The parachute lid on an aircraft's back is a thin curved sheet, hinged at its rear, that needs two lengthwise stiffeners 45 mm from the centreline; the left one also takes the latch. Datum is the middle of the latch arm, at its underside. The arm is 3 mm thick and 7 mm wide, swings level into the stiffener and must draw the lid down, holding about 42 N. It pivots 20 mm outboard of the stiffener's middle, reaches 28.5 mm from there and swings in from the front. The lid's inner face lies 25 mm above datum at 131 mm forward, 16 mm above at 0 and 16 mm below at 398 mm aft. The opening runs from 137 mm forward to 406 mm aft. A bulkhead at 54 to 60 mm forward reaches 7.5 mm above datum; a 42 mm tube crosses with its axis 88 mm forward and its top 11.5 mm above datum; the parachute's top, from 27 mm aft, lies 34.5 mm below it. A 4 mm cross stiffener, notched from below up to datum height, crosses at 24 mm aft. With one shape for both sides, 120 are needed a year.

One plate does two jobs here: it stiffens the lid and gives the latch something to pull on. I cut it by laser from 4 mm plywood, 529 mm long, with an upper edge that follows the lid.

The depth changes with what lies below. Over the bulkhead the rib is only about 10 mm deep, which clears it by 3 mm; further forward it clears the tube by 2.6 mm. Just behind the bulkhead, it drops to 30 mm under the lid's outside to make room for the latch slot, then tapers aft above the parachute.

The slot's lower edge is a 4° ramp. As the arm swings in it rides up the ramp and draws the lid down, so the servo's end position sets how tightly the lid shuts. At least 7.5 mm of plywood stays below the slot: 42 N in the middle of its 36 mm length gives about 10 MPa.

A 4.2 mm slot, open at the top, takes the cross stiffener in a half lap. Both ribs carry the latch slot, so there is only one shape to cut.

The part in FreeCAD (millimetres):

```python
"""Lid rib. The latch arm rides up the ramp in its slot: the servo's end point sets how tightly the lid is drawn down.

In the finished plate x runs aft, y up, and z = 0 is the middle of its thickness. The brief's datum lies at x = 968, y = 150.5.
"""

import math

import FreeCAD as App
import Part
from FreeCAD import Vector

PLAY = 0.2  # of tabs in their slots
THIN = 4
PLY = 6
SHELL = 1.5
RIDGE = 2  # degrees by which deck and belly fall from the seam: the draft
BILGE = 4.5  # fullness of the lower corners
HULL = ((96, 87, -44, 45, 4.5), (114, 97, -55, 53, 4.5), (140, 103, -68, 62, 4.5), (200, 110, -94, 81, 4.5),
        (312, 121, -122, 106, 4.5), (420, 129, -129, 126, 5), (590, 135, -134, 157, 5.5), (700, 135, -137, 173, 7),
        (800, 135, -139, 179, 7.5), (920, 135, -142, 174, 7.5), (1060, 135, -144, 161, 7), (1230, 134, -146, 149, 6),
        (1400, 130, -140, 135, 5.5), (1600, 118, -100, 114, 5), (1800, 101, -52, 87, 4.5), (1930, 86, -22, 65, 4.5),
        (1970, 75, -11, 56, 4.5), (2000, 50, 4, 41, 4.5))
RELEASE_WAY_Y0 = 831
CHUTE_WAY_Y1 = 1374
HATCH_RIB_X, HATCH_RIB_H = 45, 16
MAIN_BULKHEAD_Y = 911
LEVER_T = 3
ARM_Z = 20
LID_CROSS_RIB_Y = 992
LATCH_Y = 968
LATCH_Z = 132
LATCH_RAMP = 4


def tan(angle):
    return math.tan(math.radians(angle))


def steps(a, b, count):
    return [a + (b - a) * k / count for k in range(count + 1)]


def plate(face, thickness):
    up = Vector(0, 0, thickness / 2)
    return face.extrude(up).fuse(face.extrude(-up)).removeSplitter()


def slot(x, y, wide, high):
    """The opening for a tab of that size."""
    return Part.makePlane(wide + PLAY, high + PLAY, Vector(x - (wide + PLAY) / 2, y - (high + PLAY) / 2, 0))


def hull_row(y):
    """Half width, belly, deck and fullness at y, on curves that never overshoot the rows."""
    k = min(max(sum(r[0] <= y for r in HULL) - 1, 0), len(HULL) - 2)

    def slope(j, i):
        p, q = ((HULL[n + 1][i] - HULL[n][i]) / (HULL[n + 1][0] - HULL[n][0]) for n in (max(j - 1, 0), min(j, len(HULL) - 2)))
        return 2 * p * q / (p + q) if p * q > 0 else 0

    h = HULL[k + 1][0] - HULL[k][0]
    t = (y - HULL[k][0]) / h
    return [(1 - t) ** 2 * ((1 + 2 * t) * HULL[k][i] + t * h * slope(k, i))
            + t * t * ((3 - 2 * t) * HULL[k + 1][i] + (t - 1) * h * slope(k + 1, i)) for i in range(1, 5)]


def hull_z(x, y, side=1, depth=0):
    """Height of the deck (side 1) or the belly (-1)."""
    half, low, high, full = hull_row(y)
    power = full if side > 0 else BILGE
    z = (low + high) / 2 + side * (1 - abs(x / half) ** power) ** (1 / power) * ((high - low) / 2 - abs(x) * tan(RIDGE))
    return z - depth / deck_normal(x, y, side).z if depth else z


def deck_normal(x, y, side):
    along_x, along_y = (hull_z(x + dx, y + dy, side) - hull_z(x - dx, y - dy, side) for dx, dy in ((0.5, 0), (0, 0.5)))
    return Vector(-along_x, -along_y, 1).normalize() * side


BULKHEAD_BACK = MAIN_BULKHEAD_Y + PLY / 2


def hatch_rib(y0, y1, side, *free_edge):
    """Follows the inside of a hatch from y0 to y1; the corners of its free edge are given as y and depth under the skin."""
    def at(y, depth):
        return Vector(y, hull_z(HATCH_RIB_X + THIN / 2, y, side, depth), 0)

    bonded = [at(y, SHELL + 0.1) for y in steps(y0, y1, 14)]
    skin = Part.BSplineCurve()
    skin.interpolate(bonded)
    free = Part.makePolygon([bonded[-1], *(at(*corner) for corner in reversed(free_edge)), bonded[0]])
    return Part.Face(Part.Wire([skin.toShape()] + free.Edges))


nose, front, back, arm = RELEASE_WAY_Y0 + 6, BULKHEAD_BACK + 4, CHUTE_WAY_Y1 - 8, LATCH_Z + ARM_Z - LEVER_T / 2 - 0.1
ends = LATCH_Y - 24, LATCH_Y + 12
rib = hatch_rib(nose, back, 1, (nose, 7), (front, 12), (front + 20, 30), (LID_CROSS_RIB_Y + 10, 27), (back - 30, SHELL + HATCH_RIB_H), (back, 6))
corners = [Vector(y, arm + (y - LATCH_Y - 3.5) * tan(LATCH_RAMP), 0) for y in ends]
corners += [Vector(y, arm + LEVER_T + 1.5, 0) for y in ends[::-1]]
rib = rib.cut(Part.Face(Part.makePolygon(corners + corners[:1])))
rib = rib.cut(slot(LID_CROSS_RIB_Y, arm + 20, THIN, 40))

result = plate(rib.Faces[0], THIN)
Part.show(result)
```
